This body carries two ISO 4401-03-02-0-05 valves and feeds them in parallel from pump line P and tank line T, at 350 bar in any passage, for millions of cycles in damp workshops; 600 a year. From the middle of its underside (x right, y rearward, z up), the valves sit at z = 75 with A holes at x = ±27.5, y = 0 and B holes frontward; G1/2 hoses enter both ends at z = 37.5, y = -17.5 (P) and 17.5 (T); G3/8 hoses enter the front at x = ±27.5, z = 15.5 (A) and 59.5 (B), with P's G1/4 gauge at x = 0, z = 37.5. A C-10-2 cartridge between P and T seats at y = 37, x = -7.5, z = 23, M6 screws pass down at x = ±60.5, y = 0, M8 bracket screws enter each end 30 mm either side of centre both ways, and any G1/4 plug underneath (collar 19 x 5) must sit flush.

Millions of cycles at 350 bar call for solid metal, so I mill and drill the block from C45 bar and zinc plate it. The thinnest pressure wall, 3.7 mm between an end port and a screw hole, sees about 119 MPa as a thick ring, against a yield of 305 MPa.

P is a 15 mm gallery, set 1.5 mm behind its ports so that the gauge keeps 13.3 mm of unbroken thread. Vertical 6.3 mm drillings open into its rear side. T is a 13 mm gallery. Its pad holes slope 32 degrees to reach it, which keeps their mouths at 7.45 mm, inside the standard's 7.5. A 4 degree lean leaves 5.2 mm of wall to A.

The T gallery is raised 2.5 mm to miss the cartridge's thread; a 28 mm recess under that thread opens into it. The cartridge's nose reaches P through a 10 mm pilot and a riser from below, whose 5.5 mm counterbore sinks the plug's collar.

CAD program (CadQuery, mm):

```python
"""Block."""

from math import radians, tan
import cadquery as cq


class Thread:
    def __init__(self, d, pitch, core, mouth, full, drilled, point=140):
        self.d, self.pitch, self.core, self.mouth = d, pitch, core, mouth
        self.full, self.drilled, self.point = full, drilled, point


class Seat:
    def __init__(self, d, depth):
        self.d, self.depth = d, depth


class Gallery:
    def __init__(self, d, y, rise):
        self.d, self.y, self.rise = d, y, rise


LENGTH, WIDTH, HEIGHT = 137, 75, 75
EDGE_CHAMFER = 1.6
POINT_ANGLE, FLAT = 140, 180  # blind drillings end in the drill's point or in a flat floor
TOP = cq.Plane((0, 0, HEIGHT), (1, 0, 0), (0, 0, 1))
UNDERSIDE = cq.Plane((0, 0, 0), (1, 0, 0), (0, 0, -1))
FRONT = cq.Plane((0, -WIDTH / 2, HEIGHT / 2), (1, 0, 0), (0, -1, 0))
BACK = cq.Plane((0, WIDTH / 2, HEIGHT / 2), (1, 0, 0), (0, 1, 0))
RIGHT = cq.Plane((LENGTH / 2, 0, HEIGHT / 2), (0, 1, 0), (1, 0, 0))
LEFT = cq.Plane((-LENGTH / 2, 0, HEIGHT / 2), (0, -1, 0), (-1, 0, 0))
M5 = Thread(d=5, pitch=0.8, core=4.2, mouth=5.6, full=14.5, drilled=18.5)
M8 = Thread(d=8, pitch=1.25, core=6.8, mouth=9, full=13, drilled=18)
G1_4 = Thread(d=13.16, pitch=1.337, core=11.8, mouth=13.6, full=15, drilled=20)  # ISO 1179-1, tapped through into P
G3_8 = Thread(d=16.66, pitch=1.337, core=15.25, mouth=17.2, full=14, drilled=19.5)  # ISO 1179-1
G1_2 = Thread(d=20.96, pitch=1.814, core=19, mouth=21.6, full=15.5, drilled=22, point=FLAT)  # ISO 1179-1
C10 = Thread(d=22.23, pitch=1.814, core=20.5, mouth=23.9, full=16, drilled=22.4, point=FLAT)  # 7/8-14 UNF-2B
TAP_LEAD = 2  # pitches that the tap runs past the full thread: the longest lead of a form E tap
END_SEAT = Seat(34, 1.5)
WORK_SEAT = Seat(28, 0.7)
GAUGE_SEAT = Seat(25, 0.7)
CAVITY_SEAT = Seat(34, 0.5)
RISER_SEAT = Seat(21, 5.5)  # sinks the socket plug below the mounting face
END_PORT_Y = 17.5
BRACKET_SQUARE = 60
END_PORTS = [(-END_PORT_Y, 0), (END_PORT_Y, 0)]
BRACKET_HOLES = [(i * BRACKET_SQUARE / 2, j * BRACKET_SQUARE / 2) for i in (-1, 1) for j in (i, -i)]
P_GALLERY = Gallery(15, -16, 0)  # set back under the pads' P holes and clear of the gauge stud
T_GALLERY = Gallery(13, 17, 2.5)  # raised clear of the cavity's thread and seal bore
STATION_PITCH = 55
STATIONS = (-STATION_PITCH / 2, STATION_PITCH / 2)
PORT_RISE = 22
A_PORTS = [(x, -PORT_RISE) for x in STATIONS]
B_PORTS = [(x, PORT_RISE) for x in STATIONS]
GAUGE_PORT = (0, 0)
A_BORE_D, A_BORE_DEPTH = 10, 41  # passes under the P gallery
PAD = {"P": (21.5, 25.9), "A": (12.7, 15.5), "T": (21.5, 5.1), "B": (30.2, 15.5), "pin": (33, 31.75),
       "F1": (0, 0), "F2": (40.5, -0.75), "F3": (40.5, 31.75), "F4": (0, 31)}
OIL_D = 6.3
PIN_D = 4
PIN_DEPTH = 6
A_DEPTH = HEIGHT / 2 + PORT_RISE
B_DEPTH = HEIGHT / 2 - PORT_RISE + OIL_D / 2
P_DEPTH = 38  # opens into the rear side of the P gallery
T_SLOPE, T_DEPTH = (32, -4), 42  # rearward into the T gallery, leaning clear of A
BOLT_SPAN = 121
BOLT_HOLES = [(-BOLT_SPAN / 2, 0), (BOLT_SPAN / 2, 0)]
COUNTERBORE_D, COUNTERBORE_MOUTH = 11, 13
BOLT_D, COUNTERBORE_DEPTH = 6.6, 10
CAVITY_X, CAVITY_DROP = -7.5, 14.5
CAVITY = (CAVITY_X, CAVITY_DROP)
RISER = (CAVITY_X, -P_GALLERY.y)
RISER_THREAD = Thread(d=G1_4.d, pitch=G1_4.pitch, core=G1_4.core, mouth=G1_4.mouth,
                      full=13.5, drilled=HEIGHT / 2 - RISER_SEAT.depth)
CONE_ANGLE, CONE_DEPTH = 15, 2.5  # SAE J1926-1 seat of the head O-ring
CONE_FOOT_D = C10.mouth - 2 * CONE_DEPTH * tan(radians(CONE_ANGLE))
RECESS_D = 28  # side port all round the cartridge, and the tap's run-out
LEAD_IN_D, LEAD_IN_ANGLE = 17.6, 60
NOSE_BORE_D, NOSE_BORE_DEPTH = 15.87, 34  # H8
NOSE_DRILL_D, NOSE_DRILL_DEPTH = 15.5, 35
PILOT_D = 10  # meets the riser above the socket plug's thread
PILOT_DEPTH = WIDTH / 2 - CAVITY_SEAT.depth - P_GALLERY.y


def pad_holes(*names):
    """Places on the top face, on both pads. A lies on the centre line, B toward the front."""
    ax, ay = PAD["A"]
    return [(x + ay - PAD[name][1], ax - PAD[name][0]) for x in STATIONS for name in names]


def tap_depth(thread):
    return round(thread.full + TAP_LEAD * thread.pitch, 1)


def cone_length(d1, d2, angle):
    return (d1 - d2) / 2 / tan(radians(angle / 2))


def turned(*profile):
    """Cutter about the z axis, from (diameter, depth) pairs that start at the mouth."""
    points = [(0, 0)] + [(d / 2, -depth) for d, depth in profile]
    return cq.Workplane("XZ").polyline(points).close().revolve()


def on(face, places, cutter):
    tool = cutter.val()
    return cq.Workplane(face).pushPoints(places).eachpoint(lambda loc: tool.moved(loc), True)


def drilled_hole(d, depth, angle=POINT_ANGLE):
    return turned((d, 0), (d, depth), (0, depth + cone_length(d, 0, angle)))


def tapped_hole(thread):
    return turned(
        (thread.mouth, 0),
        (thread.d, cone_length(thread.mouth, thread.d, 90)),
        (thread.d, tap_depth(thread)),
        (thread.core, tap_depth(thread)),
        (thread.core, thread.drilled),
        (0, thread.drilled + cone_length(thread.core, 0, thread.point)),
    )


def port(thread, seat):
    spotface = cq.Workplane("XY").circle(seat.d / 2).extrude(-seat.depth)
    return spotface.union(tapped_hole(thread).translate((0, 0, -seat.depth)))


block = (
    cq.Workplane("XY")
    .box(LENGTH, WIDTH, HEIGHT, centered=(True, True, False))
    .edges("|Z").chamfer(EDGE_CHAMFER)
    .faces("<Z or >Z").edges().chamfer(EDGE_CHAMFER)
)

# Galleries and ends
for gallery in (P_GALLERY, T_GALLERY):
    bore = cq.Workplane(RIGHT).center(gallery.y, gallery.rise).circle(gallery.d / 2).extrude(-LENGTH)
    block = block.cut(bore)
for end in (LEFT, RIGHT):
    block = block.cut(on(end, END_PORTS, port(G1_2, END_SEAT)))
    block = block.cut(on(end, BRACKET_HOLES, tapped_hole(M8)))

# Work ports and gauge port
block = (
    block
    .cut(on(FRONT, A_PORTS + B_PORTS, port(G3_8, WORK_SEAT)))
    .cut(on(FRONT, A_PORTS, drilled_hole(A_BORE_D, A_BORE_DEPTH)))
    .cut(on(FRONT, [GAUGE_PORT], port(G1_4, GAUGE_SEAT)))
)

# Valve pads
t_hole = (
    drilled_hole(OIL_D, OIL_D + T_DEPTH)
    .translate((0, 0, OIL_D))
    .rotate((0, 0, 0), (0, 1, 0), T_SLOPE[1])
    .rotate((0, 0, 0), (1, 0, 0), T_SLOPE[0])
)
block = (
    block
    .cut(on(TOP, pad_holes("A"), drilled_hole(OIL_D, A_DEPTH)))
    .cut(on(TOP, pad_holes("B"), drilled_hole(OIL_D, B_DEPTH)))
    .cut(on(TOP, pad_holes("P"), drilled_hole(OIL_D, P_DEPTH)))
    .cut(on(TOP, pad_holes("T"), t_hole))
    .cut(on(TOP, pad_holes("pin"), drilled_hole(PIN_D, PIN_DEPTH)))
    .cut(on(TOP, pad_holes("F1", "F2", "F3", "F4"), tapped_hole(M5)))
)

# Mounting holes
bolt_hole = turned(
    (COUNTERBORE_MOUTH, 0),
    (COUNTERBORE_D, cone_length(COUNTERBORE_MOUTH, COUNTERBORE_D, 90)),
    (COUNTERBORE_D, COUNTERBORE_DEPTH),
    (BOLT_D, COUNTERBORE_DEPTH),
    (BOLT_D, HEIGHT),
    (0, HEIGHT),
)
block = block.cut(on(TOP, BOLT_HOLES, bolt_hole))

# Relief cavity and its riser to P
cavity_seat = cq.Workplane(BACK).center(*CAVITY).circle(CAVITY_SEAT.d / 2).extrude(-CAVITY_SEAT.depth)
cavity = turned(
    (C10.mouth, 0),
    (CONE_FOOT_D, CONE_DEPTH),
    (C10.d, CONE_DEPTH + cone_length(CONE_FOOT_D, C10.d, 90)),
    (C10.d, C10.full),
    (RECESS_D, C10.full),
    (RECESS_D, C10.drilled),
    (LEAD_IN_D, C10.drilled),
    (NOSE_BORE_D, C10.drilled + cone_length(LEAD_IN_D, NOSE_BORE_D, LEAD_IN_ANGLE)),
    (NOSE_BORE_D, NOSE_BORE_DEPTH),
    (NOSE_DRILL_D, NOSE_BORE_DEPTH),
    (NOSE_DRILL_D, NOSE_DRILL_DEPTH),
    (PILOT_D, NOSE_DRILL_DEPTH + cone_length(NOSE_DRILL_D, PILOT_D, POINT_ANGLE)),
    (PILOT_D, PILOT_DEPTH),
    (0, PILOT_DEPTH + cone_length(PILOT_D, 0, POINT_ANGLE)),
).translate((0, 0, -CAVITY_SEAT.depth))
block = (
    block
    .cut(cavity_seat)
    .cut(on(BACK, [CAVITY], cavity))
    .cut(on(UNDERSIDE, [RISER], port(RISER_THREAD, RISER_SEAT)))
)

result = block
```
